At each front corner of a wheelchair an arm holds the swivelling caster ahead of the frame and outside it. With the swivel axis at the arm's mid-height as datum, the frame's upright tongue has two 8 mm holes, 71 mm behind and 68 mm inboard, 25 mm above and below. The tongue is 12.7 mm thick and 72 mm high, and ends 12 mm ahead of its holes. The 17 mm stem runs in two bearings of 30 by 7 mm whose inner faces are 26 mm above and below the datum, and 28 mm collars on the stem cover their outer faces. The fork turns 40 mm below the datum. A knock of 1 kN can strike the wheel's axle, 134 mm below. The left and right corners are mirror images, 20 arms a year in all, and they are often splashed.

If the arm is alike above and below its middle, one part serves both corners: the right one is simply turned over. So both bearing seats and both holes are symmetrical.

It is milled from 6061-T6, 74 mm high, which leaves 3 mm above the fork. The seats are 11 mm deep for 7 mm bearings. The stem's collars enter the 4 mm left over with 1 mm of gap all round, which keeps direct spray off the seals.

The rear end straddles the tongue in a 12.9 mm slot, so the screws work in double shear. The knock's 134 N·m becomes a pair of 2.7 kN forces at the holes, 50 mm apart. The knock itself adds 0.5 kN at the lower hole, which so carries 3.2 kN. The holes are reamed to 8 mm for shoulder screws, since any play there would let the stem lean. Arm and tongue are first drilled under size; then the arm is set plumb on the welded tongue and the two are reamed through together.

Two pockets right through the height leave side walls of about 4 mm. The material stays in tall walls, where it resists the wheel's upward load, and water falls through.

CAD program (CadQuery, mm):

```python
"""Caster arm. Alike above and below, so that it serves the right side turned over."""

import math
import cadquery as cq

SIDES = (-1, 1)
A_RAIL = 200
Z_NOSE = 184
Z_MID = 234
X_NOSE = -471
LUG_HOLE = 24
LUG_FLAT = 12.7
TIGHT = 0.02
X_STEM, A_STEM, ARM_HEIGHT, ARM_BOSS, ARM_CHEEK, STEM_SEAT = -566, 268, 74, 38, 13, 11
Z_ARM = (Z_NOSE + Z_MID) / 2
ARM_BOLT_D = 8


def outline(corners, height):
    """A polygon; a corner with a third number is rounded to that radius."""
    body = cq.Workplane("XY").polyline([corner[:2] for corner in corners]).close().extrude(height / 2, both=True)
    for corner in corners:
        if len(corner) > 2:
            body = body.edges(cq.selectors.NearestToPointSelector((*corner[:2], 0))).fillet(corner[2])
    return body


ARM_BOLT = (X_NOSE - LUG_HOLE - X_STEM, A_STEM - A_RAIL)
STEM_BEARING, STEM_BORE = (17, 30, 7), 25  # 6903 ball bearings
STEM_SEAT_D = STEM_BEARING[1] - TIGHT

(x, y), slot = ARM_BOLT, LUG_FLAT / 2 + 0.1
heading = 53
nose = [(-s * ARM_BOSS / 2 * math.sin(math.radians(heading)), s * ARM_BOSS / 2 * math.cos(math.radians(heading)))
        for s in SIDES]
arm = outline([nose[0], (x - 11, y - ARM_CHEEK, 6), (x + 11, y - ARM_CHEEK, 2), (x + 11, y - slot), (x - 18, y - slot, 5), (x - 18, y + slot, 5),
               (x + 11, y + slot), (x + 11, y + ARM_CHEEK, 2), (x - 29, y + ARM_CHEEK, 10), nose[1]], ARM_HEIGHT)
arm = arm.union(cq.Workplane("XY").circle(ARM_BOSS / 2).extrude(ARM_HEIGHT / 2, both=True))

for start, end, half in ((20, 44, 13), (48, 74, 11.5)):
    window = (
        cq.Workplane("XY")
        .box(end - start, 2 * half, ARM_HEIGHT)
        .edges("|Z")
        .fillet(5)
        .translate(((start + end) / 2, 0, 0))
        .rotate((0, 0, 0), (0, 0, 1), heading)
    )
    arm = arm.cut(window)

half, seat = ARM_HEIGHT / 2, STEM_SEAT_D / 2
upper = [(STEM_BORE / 2, half - STEM_SEAT), (seat, half - STEM_SEAT), (seat, half - 0.5), (seat + 0.5, half), (0, half)]
stem = (
    cq.Workplane("XZ")
    .polyline(upper + [(r, -z) for r, z in reversed(upper)])
    .close()
    .revolve(360, (0, 0, 0), (0, 1, 0))
)
arm_holes = (
    cq.Workplane("XZ", origin=(x, y + ARM_CHEEK, 0))
    .pushPoints([(0, z - Z_ARM) for z in (Z_NOSE, Z_MID)])
    .circle(ARM_BOLT_D / 2)
    .extrude(2 * ARM_CHEEK)
)

result = arm.cut(stem).cut(arm_holes)
```
